- Closes the gap round the output of a large robot joint against dust and drips.
- Sits on a collar 112 across and 2 long, which belongs to one half of the joint.
- The gap is 2.5 wide, between a shoulder on the collar's half and the flat end face of the other half. That face runs from 111 to 119 across.
- The halves turn against each other at up to 180 degrees a second, both ways, two turns in all.
- Gear grease may reach it. Drag should be slight.
- Must go on without taking the collar's half apart.
- Three joints per arm: 300 a year.

One ring has to grip one half and only brush the other. The body does the first and a lip the second.

The ring is made 110.2 inside and stretched over the 112 collar, so it holds without adhesive and turns with it. The body is 1.5 thick in the 2.5 gap, so it never touches the moving face.

From it rises a lip 1.5 high: a flap 0.5 thick that leans outward at 45 degrees, from 112 across at its root to 115 at its tip. Free, the whole ring is 3 thick, so the end face squeezes the lip by 0.5. Stretched on and squeezed, it touches the end face at about 117.5 across, still inside the edge at 119.

The lean keeps the drag slight. An upright lip, 1 high and 1.4 wide at the root, is crushed and can't bend. In NBR that takes about 1 N per mm, or 360 N round the ring; at a greased friction of 0.1 to 0.2 it brakes the joint with 2 to 4 N m. The flap is some 1.9 long, and at a modulus of about 5 MPa it bends by 0.5 under 0.02 to 0.03 N per mm, or about 10 N in all. At the same friction it drags with 10 N x 0.2 x 0.059 m = 0.12 N m at most. At about 0.18 m/s a smear of grease is then enough.

NBR stands the grease. The lip rules out cut tube, so the ring is compression moulded, with the parting line at the back where flash does no harm. The flap is undercut in the mould, but thin enough to bend as the ring is pulled out.

The part in CadQuery (millimetres):

```python
"""Large seal band."""

import math
import cadquery as cq

BAND_W = 2.5
BAND_STRETCH = 1.8
BAND_LIP, BAND_FLAP, BAND_FLAP_T = 0.5, 1.5, 0.5  # how far the turning housing's end face squeezes a seal band's greased flap; the flap's height and thickness

branch_r = 58.5
collar_r = branch_r - 2.5

inner, outer, body, lip = collar_r - BAND_STRETCH / 2, branch_r + 0.6, BAND_W + BAND_LIP - BAND_FLAP, BAND_W + BAND_LIP
root, tip, t = collar_r, collar_r + BAND_FLAP, BAND_FLAP_T / math.sqrt(2)  # the flap leans outward at 45 degrees, so that it bends

result = (
    cq.Workplane("XZ")
    .polyline([(inner, 0), (outer, 0), (outer, body), (root + 2 * t, body), (tip + t, lip - t), (tip, lip), (root, body), (inner, body)])
    .close()
    .revolve(360, (0, 0), (0, 1))
)
```
